In the base of a microscope the lamp's light arrives level from the rear and must turn straight up. A flat mirror does this, and this part holds it.

- Datum in mm: top of the floor plate z 0, vertical optical axis x 0, y 0, rear +y.
- The incoming beam is centred at x 0, z 37.
- The mirror is 30 x 30 x 2 and reflects at its front surface, which must pass through the point where beam and axis cross.
- The floor plate is 2 thick and has 4.5 holes at x ±8, y 0, open from below.
- A gear turns at y 17 and beyond.
- The light goes on to a lens 58 above the crossing point.
- The load is the mirror alone, a few grams. Nobody adjusts the mirror after assembly.
- Quantity: 400 a year.

Since nobody adjusts the mirror later, the block's own angle has to be right. An error of 0.1 degree turns the light by 0.2 degree, and at the lens that is 58 × tan 0.2° = 0.2 mm. I therefore mill the block from 6061 and cut foot and slope as one outline in one clamping. It is black anodised, to keep stray light down.

The slope stands at 45 degrees. The mirror's front must pass through z 37, and its 2 mm of glass lies behind that. Measured upright, this is 2 × √2 = 2.8 mm, so the slope crosses the axis at 34.2 mm.

The block is 30 mm wide, like the mirror, and 20 mm deep. The slope is then 20 × √2 = 28.3 mm long and supports nearly the whole glass, which is cemented on. The foot ends at y 10, well clear of the gear. Two M4 threads in the foot take screws from below, and once tight, two screws also keep the block from turning.

The screws do not set the block square, though. Each has 0.25 mm of play all round in its 4.5 hole, so over the 16 mm between them the block can stand askew by atan(0.5 / 16) = 1.8 degrees. This turns the light sideways by the same angle, and at the lens that is 58 × tan 1.8° = 1.8 mm. At assembly a gauge therefore holds the block's rear face square to the beam, within 0.1 mm over its 30 mm width, while the screws are tightened. That leaves 0.2 mm at the lens.

The part in build123d (millimetres):

```python
"""Mirror block."""

from math import radians, sqrt, tan
from build123d import *

X = Vector(1, 0, 0)
Z = Vector(0, 0, 1)
ADD = Mode.ADD
CUT = Mode.SUBTRACT
ARC = "arc"
COARSE = {2: 0.4, 3: 0.5, 4: 0.7, 5: 0.8, 6: 1}
DOVETAIL = tan(radians(30))
FLOOR = 5
BEAM = 42  # height of the light's path above the bench; FLOOR, the floor plate's top, counts from there too
MIRROR_SCREWS = [(-8, 0), (8, 0)]
MOUNT_CONE = 6


def across(axis, level):
    """The sketch plane across an axis: (y, z) across X, (x, z) across Y, (x, y) across Z."""
    return Plane.YZ.offset(level) if axis.X else Plane.XZ.offset(-level) if axis.Y else Plane.XY.offset(level)


def on(axis, level, *points):
    return [across(axis, level).from_local_coords(tuple(p)) for p in points]


def outline(*points):
    """A face through (u, v); (u, v, r) rounds the corner, (u, v, ARC) lies on an arc."""
    spots, edges = [Vector(p[:2]) for p in points], []
    for k, p in enumerate(points):
        after = (k + 1) % len(points)
        if ARC in p:
            edges.append(Edge.make_three_point_arc(spots[k - 1], spots[k], spots[after]))
        elif ARC not in points[after]:
            edges.append(Edge.make_line(spots[k], spots[after]))
    face = Face(Wire(edges))
    for p, spot in zip(points, spots):
        if p[2:] and p[2] not in (0, ARC):
            face = face.fillet_2d(p[2], [face.vertices().sort_by_distance(spot)[0]])
    return face


def prism(axis, a, b, *faces, mode=ADD, taper=0):
    """Extrudes sketch faces along an axis from a to b."""
    way = axis * (1 if b > a else -1)
    faces = [across(axis, a) * f for f in faces]
    extrude([f if f.normal_at().dot(way) > 0 else -f for f in faces], abs(b - a), taper=taper, mode=mode)


def hole(d, depth, along, places, kind="drill", pitch=0):
    """Holes that are drilled, sunk, dovetailed, reamed, bored, flat-bottomed or tapped; a tap's pilot goes three pitches further."""
    sizes = [(d, depth), (d - pitch, depth + 3 * pitch)] if pitch else [(d, depth)]
    for size, length in sizes:
        add([Solid.make_cylinder(size / 2, length, Plane(p, z_dir=along)) for p in places], mode=CUT)
    if kind == "sunk":
        add([Solid.make_cone(d, d / 2, d / 2, Plane(p, z_dir=along)) for p in places], mode=CUT)
    if kind == "dovetail":
        add([Solid.make_cone(d / 2 + MOUNT_CONE * DOVETAIL, d / 2, MOUNT_CONE, Plane(p, z_dir=along)) for p in places], mode=CUT)


def tapped(d, depth, along, places, pitch=None):
    hole(d, depth, along, places, "tap", pitch or COARSE[d])


with BuildPart() as p:
    middle = BEAM - FLOOR - 2 * sqrt(2)
    prism(X, -15, 15, outline((-10, 0), (10, 0), (10, middle - 10), (-10, middle + 10)))
    tapped(4, 9, Z, on(Z, 0, *MIRROR_SCREWS))

result = p.part
```
